- A thumb's worm wheel slips between two faces when the thumb is knocked. This part is the loose face, and must not turn with the wheel.
- Sizes are about the wheel's axis.
- The bronze wheel offers a flat rim from 15 to 18 mm diameter.
- A disc spring, 18 mm outside and 8.2 mm inside, presses on the other side with 1,240 N.
- A fixed boss of 11.94 mm, with two flats 10 mm apart, stands 0.55 mm out of the wheel's side. The spring must not touch it.
- The clutch slips at 2 Nm, shared by both faces. Greased.
- Needed: 400 a year.

The spring must press on this part alone, so it has to be thicker than the boss is high: 0.6 mm against 0.55 mm.

The outside is 18 mm, which covers the wheel's rim fully. The hole copies the boss with 0.2 to 0.3 mm of play, 12.2 mm round and 10.2 mm over two flats. These flats take half the slip torque. 1 Nm over about 6.5 mm between the corners that touch is some 150 N on each, on an edge about half a millimetre high, so the strip has to be hard.

Hard-rolled 301 comes flat at this thickness and needs no heat treatment that could warp it. The shape is a plain outline, cut by laser and tumbled to take the burr off the rubbing face.

The part in CadQuery (millimetres):

```python
"""Pressure washer."""

import cadquery as cq

WHEEL_BORE = 12
CLUTCH_D = 18
CLUTCH_FLATS = 10
PRESSURE_T = 0.6
PRESSURE_PLAY = 0.2

bore = (
    cq.Workplane("XY")
    .circle((WHEEL_BORE + PRESSURE_PLAY) / 2)
    .extrude(PRESSURE_T)
    .intersect(
        cq.Workplane("XY")
        .rect(CLUTCH_D, CLUTCH_FLATS + PRESSURE_PLAY)
        .extrude(PRESSURE_T)
    )
)

result = cq.Workplane("XY").circle(CLUTCH_D / 2).extrude(PRESSURE_T).cut(bore)
```
